- Closes the top middle of a linear axis between two lengthwise slots. Heights z are from the machine base, y from the centre plane.
- Spans between two end blocks 425 mm apart. At each end two M4 screws enter at y = ±13.25, z = 45.3, reaching 10.5 mm in.
- Ribs 10 mm wide travel along y = ±33. The opening beside them may be 1.5 mm at most.
- Sealing strips, 15 × 1 mm, lie at y = ±33, z = 46 to 47. Their inner edges need support along the full length.
- Carriages pass below: deck at z = 41.5, with a crown 14 mm wide up to z = 45.5 in the middle.
- A fixture plate passes above at z = 50.
- Load: own weight. Dry chips fall on it.
- Quantity: 1,500 a year.

The shape is the same all along, so it's an extrusion in 6063-T6, milled to length and tapped at the ends.

A 2 mm plate with its top at z = 49.5 passes 0.5 mm under the fixture and 2 mm over the crown. The edges stand at y = ±27, leaving 1 mm beside the ribs. They are 5 mm high, to hold a groove 2.1 mm deep and 1.5 mm high for each strip.

Two beads, 8 mm wide and 7 mm high, give the M4 screws metal and stiffen the span. They fit beside the crown with 2.25 mm to spare and clear the deck by 1 mm. Their screw ports are open below, which avoids a hollow die. The 1 mm gap is the weak point: a firm push at mid-length can close it.

CAD program (CadQuery, mm):

```python
"""Cover."""

import cadquery as cq

LENGTH = 425
HEIGHT = 49.5
SLOT_Y, SLOT = 33, 12
LIP = 5
STRIP_ROOM = (16.2, 1.5)
COVER_SCREW = (13.25, 45.3)
END_THREAD = {5: 16, 4: 12}  # depth of end threads by size; the cover has M4 only
COVER_T, COVER_EDGE, COVER_BEAD = 2, 3.6, (8, 7)
LUG_Z = 46
STRIP_T = 1
PITCH = {3: 0.5, 4: 0.7, 5: 0.8, 6: 1}  # ISO coarse threads


def pair(y, z):
    return [(-y, z), (y, z)]


def bar(points, width, height):
    """Full-length rectangular bars centred on the given points of the section."""
    return (
        cq.Workplane("YZ")
        .pushPoints(points)
        .rect(width, height)
        .extrude(LENGTH / 2, both=True)
    )


half = SLOT_Y - SLOT / 2

cover = (
    bar([(0, HEIGHT - LIP / 2)], 2 * half, LIP)
    .edges("|X")
    .fillet(0.4)
    .cut(bar([(0, HEIGHT - COVER_T - LIP / 2)], 2 * (half - COVER_EDGE), LIP))
    .cut(bar(pair(SLOT_Y, LUG_Z + STRIP_T / 2), *STRIP_ROOM))
    .union(bar(pair(COVER_SCREW[0], HEIGHT - COVER_BEAD[1] / 2), *COVER_BEAD))
    .edges("|X and <Z")
    .fillet(1.5)
)

# screw ports, open below
ports = (
    cq.Workplane("YZ")
    .pushPoints(pair(*COVER_SCREW))
    .circle((4 - PITCH[4]) / 2)
    .extrude(LENGTH / 2, both=True)
)
cover = cover.cut(ports).cut(
    bar(pair(COVER_SCREW[0], COVER_SCREW[1] - COVER_BEAD[1] / 2), 2.3, COVER_BEAD[1])
)

for end in (1, -1):
    threads = (
        cq.Workplane("YZ", origin=(end * LENGTH / 2, 0, 0))
        .pushPoints(pair(*COVER_SCREW))
        .circle(4 / 2)
        .extrude(-end * END_THREAD[4])
    )
    cover = cover.cut(threads)

result = cover
```
